- Closes the bottom, rear and nose of a watertight welded hull on a tracked carrier; 60 a year.
- Datum: x forward, y left, z up from the ground.
- Two side plates, inner faces at y = ±212.6, run from x = -282.1 to 449.1. Their lower edge is at z = 108 back to front as far as x = 401, then rises at 45 degrees to the front end.
- The upper shell starts at z = 198. Its inner faces are at x = -282.3 and 449.3, and it is seal-welded to this part.
- A nose guard, bedded on sealant, bolts to the front with four M5 at y = ±65 and ±160, z = 184. The bolts go in with thread-locker. No nut may be loose inside.
- An electrics shelf, under 10 kg with its load, stands on the floor at x = -272 and 95.
- A 16 mm rubber drain plug must be reachable ahead of the battery cradle, which ends at x = 366.
- The battery hangs on the side plates. Mud, rubble and hose water outside.

The side plates carry the battery and the running gear, so this piece mainly has to seal and to hold under 10 kg. I fold it from one 2.66 mm S235 sheet, laser-cut. Floor, rear wall, nose slope and front wall then have no seam between them, only three bends of 3 mm inside radius.

It is 425.2 mm wide and fits between the side plates. Its underside lies at z = 112, so the plates stand 4 mm proud below and leave a ledge for the weld. The nose rises at 45 degrees from z = 112 to 160, parallel to their edge.

Both end walls reach z = 204. That puts 6 mm behind the shell for the lap weld, with a 0.2 mm gap.

Four 7 mm holes take the pilots of M5 weld nuts, so no nut is loose inside. The nuts are open right through, so the sealant under the guard and the thread-locker on its bolts keep the water out there. The 16 mm drain hole is at x = 375, just ahead of the cradle.

The part in FreeCAD (millimetres):

```python
"""Floor pan."""

import math

import FreeCAD as App
import Part
from FreeCAD import Vector

SHEET = 2.66
WALL = 4.76
BEND_R = 3
WELD_NUTS = {4: (9, 3.5, 6), 5: (10, 4, 7)}  # DIN 929: flats, height, hole for the pilot
HULL_FRONT = 452
HULL_REAR = -285
HULL_Y = 220
SHELL_Z = 198
TUB_Y = HULL_Y - SHEET
TUB_IN = TUB_Y - WALL
WELD_GAP = 0.2
TUB_FRONT, TUB_REAR, FLOOR_Z, NOSE_Z = HULL_FRONT - SHEET - WELD_GAP, HULL_REAR + SHEET + WELD_GAP, 112, 160
DRAIN_AT, DRAIN_D = (375, 0), 16
NOSE_BOLTS = [(y, 184) for y in (-160, -65, 65, 160)]


def bent_section(points, thickness, radius=BEND_R):
    """The section of a bent sheet that lies to the left of a line through points."""
    line = [Vector(x, 0, z) for x, z in points]
    runs = [(b - a).normalize() for a, b in zip(line, line[1:])]
    lefts = [Vector(-d.z, 0, d.x) for d in runs]
    pairs = list(zip(lefts[:1] + lefts, lefts + lefts[-1:]))
    other = [p + (a + b) * (thickness / (1 + a.dot(b))) for p, (a, b) in zip(line, pairs)]

    # each corner with its bend radius, 0 at the ends of the sheet
    near_side, far_side = [(line[0], 0)], [(other[0], 0)]
    for near, far, (a, b) in list(zip(line, other, pairs))[1:-1]:
        turns_left = a.cross(b).y < 0
        near_side.append((near, radius + thickness if turns_left else radius))
        far_side.append((far, radius if turns_left else radius + thickness))
    near_side.append((line[-1], 0))
    far_side.append((other[-1], 0))
    corners = near_side + far_side[::-1]

    edges = []
    start = corners[0][0]
    for (before, _), (p, r), (after, _) in zip(corners, corners[1:], corners[2:] + corners[:1]):
        if r == 0:
            edges.append(Part.LineSegment(start, p).toShape())
            start = p
            continue
        u = (before - p).normalize()
        v = (after - p).normalize()
        half = u.getAngle(v) / 2
        setback = r / math.tan(half)
        middle = p + (u + v).normalize() * (r / math.sin(half) - r)
        edges.append(Part.LineSegment(start, p + u * setback).toShape())
        edges.append(Part.Arc(p + u * setback, middle, p + v * setback).toShape())
        start = p + v * setback
    edges.append(Part.LineSegment(start, corners[0][0]).toShape())
    return Part.Face(Part.Wire(edges))


top = SHELL_Z + 6
line = [(TUB_REAR, top), (TUB_REAR, FLOOR_Z), (TUB_FRONT - NOSE_Z + FLOOR_Z, FLOOR_Z), (TUB_FRONT, NOSE_Z), (TUB_FRONT, top)]
section = bent_section(line, SHEET).translated(Vector(0, -TUB_IN, 0))
pan = section.extrude(Vector(0, 2 * TUB_IN, 0))

holes = [
    Part.makeCylinder(WELD_NUTS[5][2] / 2, 10, Vector(TUB_FRONT - 5, y, z), Vector(1, 0, 0))
    for y, z in NOSE_BOLTS
]
holes.append(Part.makeCylinder(DRAIN_D / 2, 10, Vector(*DRAIN_AT, FLOOR_Z + SHEET - 5)))

result = pan.cut(holes)
Part.show(result)
```
